On the right side of a robot's tray holder, guests press a touch switch to send it away. We need the housing that carries this switch on the holder's flat stainless side plate.

Datum: the switch's centre. The switch has an 86 × 86 mm frame whose back should rest on the housing's rim, with a body of 50 × 48 mm reaching 10 mm behind it. Two standoffs, 7.1 mm across, are set in the side plate at 30.15 mm above and below the centre and end 20.5 mm from the plate's outer face. Through the housing's floor also pass two M6 screws, 28 mm to either side and 9 mm up, which hold the tray holder to the robot's arm; their washers are 18 mm across, and head and washer stand 5 mm high. A cable bush of 16 mm comes through between them.

Food gets spilt here and is wiped off daily. 300 a year.

Spills and wiping call for stainless steel, and 304 also joins the side plate without a change of metal. An open box from 1.5 mm sheet, laser-cut with four sides folded up, needs no tool of its own.

Outside it measures 86 × 86 mm, so the switch's frame ends flush with the walls. It is 20.5 mm deep, level with the standoffs: the switch's screws pull against these, while the frame lies on the rim. Behind the switch's body there are 9 mm down to the floor, enough for the 5 mm of screw head and washer.

The floor has 8 mm holes for both M6 screws and both standoffs. This leaves room for the parts' scatter, yet the 18 mm washers cover the holes well. The cable's hole is 17 mm, 1 mm wider than the bush. Each fold stops 0.5 mm short of the floor's corners, so neighbouring sides do not tear or collide in bending.

Sides only as long as their folds, 79 mm, would leave the box's four corners open: between neighbouring sides would be a slot 2.8 mm wide, from the folds up to the rim, and spilt food would run through it behind the switch, where no cloth reaches. Above its fold each side is therefore 1.9 mm longer at both ends, 82.8 mm in all, and stops 0.1 mm short of its neighbours' inner faces. The corners are TIG-welded shut from floor to rim, with filler in the small hole where two folds end, and ground smooth. The program leaves these seams out, so that the box can still be unfolded for the laser.

The part in CadQuery (millimetres):

```python
"""Right switch box, lying on its floor. x = y = 0 is the switch's centre and z = 0 the side plate's outer face; on the robot y points up and z outward.
SWITCH_Y, SWITCH_Z, FOREARM_Z, HAND_STUDS and ARM_CABLE are places on the robot."""

import math
import cadquery as cq

SIDES = (1, -1)  # left, right
SHEET = 1.5
SWITCH_BOX = 86
SWITCH_Y = -265
SWITCH_Z = 909
SWITCH_SCREWS = [(0, k * 60.3 / 2) for k in SIDES]
SWITCH_STANDOFF = (7.1, 22)
SWITCH_DEPTH = SWITCH_STANDOFF[1] - SHEET  # the standoffs are clinched flush in the side plate after welding, and end level with the rim
FOREARM_Z = 918
HAND_STUDS = (-237, -293)
ARM_CABLE = (SWITCH_Y, FOREARM_Z)
CABLE_BUSH = (16, 13, 19, 4.5)

COVER_HOLE = 8  # M6 with a millimetre all round, for the scatter of the threaded studs on the robot's arm that take these screws
side = -1

t, inner = SHEET, SWITCH_BOX / 2 - 2 * SHEET
up = FOREARM_Z - SWITCH_Z
part = (
    cq.Workplane("XY")
    .rect(2 * inner, 2 * inner)
    .pushPoints([(side * (y - SWITCH_Y), up) for y in HAND_STUDS] + SWITCH_SCREWS)
    .circle(COVER_HOLE / 2)
    .pushPoints([(side * (ARM_CABLE[0] - SWITCH_Y), ARM_CABLE[1] - SWITCH_Z)])
    .circle(CABLE_BUSH[0] / 2 + 0.5)
    .extrude(t)
)

# A square bend of inner radius t, with a relief at each end
relief = 0.5
c = math.sqrt(0.5)
fold = (
    cq.Workplane("XZ")
    .moveTo(inner, 0)
    .threePointArc((inner + 2 * t * c, 2 * t - 2 * t * c), (inner + 2 * t, 2 * t))
    .lineTo(inner + t, 2 * t)
    .threePointArc((inner + t * c, 2 * t - t * c), (inner, t))
    .close()
    .extrude(inner - relief, both=True)
)

# Above the folds each side runs on, to 0.1 short of its neighbours' inner faces.
# The corners are TIG-welded shut from floor to rim and ground smooth; the seams are not drawn
wall = (
    cq.Workplane("XY", origin=((SWITCH_BOX - t) / 2, 0, 2 * t))
    .rect(t, SWITCH_BOX - 2 * t - 2 * 0.1)
    .extrude(SWITCH_DEPTH - 2 * t)
)

flange = fold.union(wall)
for angle in (0, 90, 180, 270):
    part = part.union(flange.rotate((0, 0, 0), (0, 0, 1), angle))

result = part
```
